A surgeon drives a 2 mm pin by hand through two bushes; this tube holds the bushes in line. It's steam sterilised at 134 °C after every case and brushed through, with the bushes out.

Datum: the axis of the rod that carries it, z upward. A stainless collar, bore 8.04 mm, grips the tube from z −18 to 19 and is welded to it at both ends. The lower bush must sit at least 150 mm below the datum, to keep the holder off the drapes, and the upper one at least 100 mm above it.

Each bush has a 6.18 mm pilot, 4 mm long, then an M6 × 0.75 thread ending 11 mm from its shoulder. Its head stands 8 mm out. A hand may push the lower head sideways with 10 N; it should give less than 0.5 mm. One per system, 40 systems a year.

Ø8 is set by the collar. Inside I choose a 5 mm bore: wide enough for a brush, and smaller than the 5.3 mm tapping drill, so the bush threads are full. The 1.5 mm wall gives I = π(8⁴ − 5⁴)/64 = 170 mm⁴.

The tube runs from z −165 to 118, 283 mm in all. The push acts 155 mm below the collar, so it gives 10 × 155³ / (3 × 193,000 × 170) = 0.38 mm. A longer sleeve would soon pass the limit, since the length counts cubed.

It is 304 stainless tube, which welds to the collar and stands steam; passivating follows the welding. The accuracy lies in the ends. Each is faced, reamed to 6.2 H7 for 5 mm and tapped 13 mm deep in one chucking on the lathe, so that shoulder and pilot line up. The thread only draws the bush home. The wall beside the seat is down to 0.9 mm, but the bending there is near zero.

The model, in CadQuery:

```python
"""Guide sleeve."""

import cadquery as cq

SLEEVE_D = 8
SLEEVE_BORE = 5
SLEEVE_ENDS = (-165, 118)
BUSH_SHANK = 11
BUSH_THREAD = 6
BUSH_PITCH = 0.75
BUSH_PILOT, BUSH_PILOT_L = 6.2, 4  # ground; centres the bush in the sleeve's H7 seat, so that its thread only draws it home


def core_hole(d, depth, pitch):
    """Diameter and depth of the drill under a thread."""
    return round((d - pitch) * 10 + 0.01) / 10, depth + 2 * pitch


low, high = SLEEVE_ENDS
result = (
    cq.Workplane("XY", origin=(0, 0, low))
    .circle(SLEEVE_D / 2)
    .circle(SLEEVE_BORE / 2)
    .extrude(high - low)
)

for end in ("<Z", ">Z"):
    result = (
        result.faces(end)
        .workplane(origin=(0, 0, 0))
        .cboreHole(BUSH_THREAD, BUSH_PILOT, BUSH_PILOT_L + 1, BUSH_SHANK + 2)
        .faces(end)
        .workplane(origin=(0, 0, 0))
        .hole(*core_hole(BUSH_THREAD, BUSH_SHANK + 2, BUSH_PITCH))
    )
```
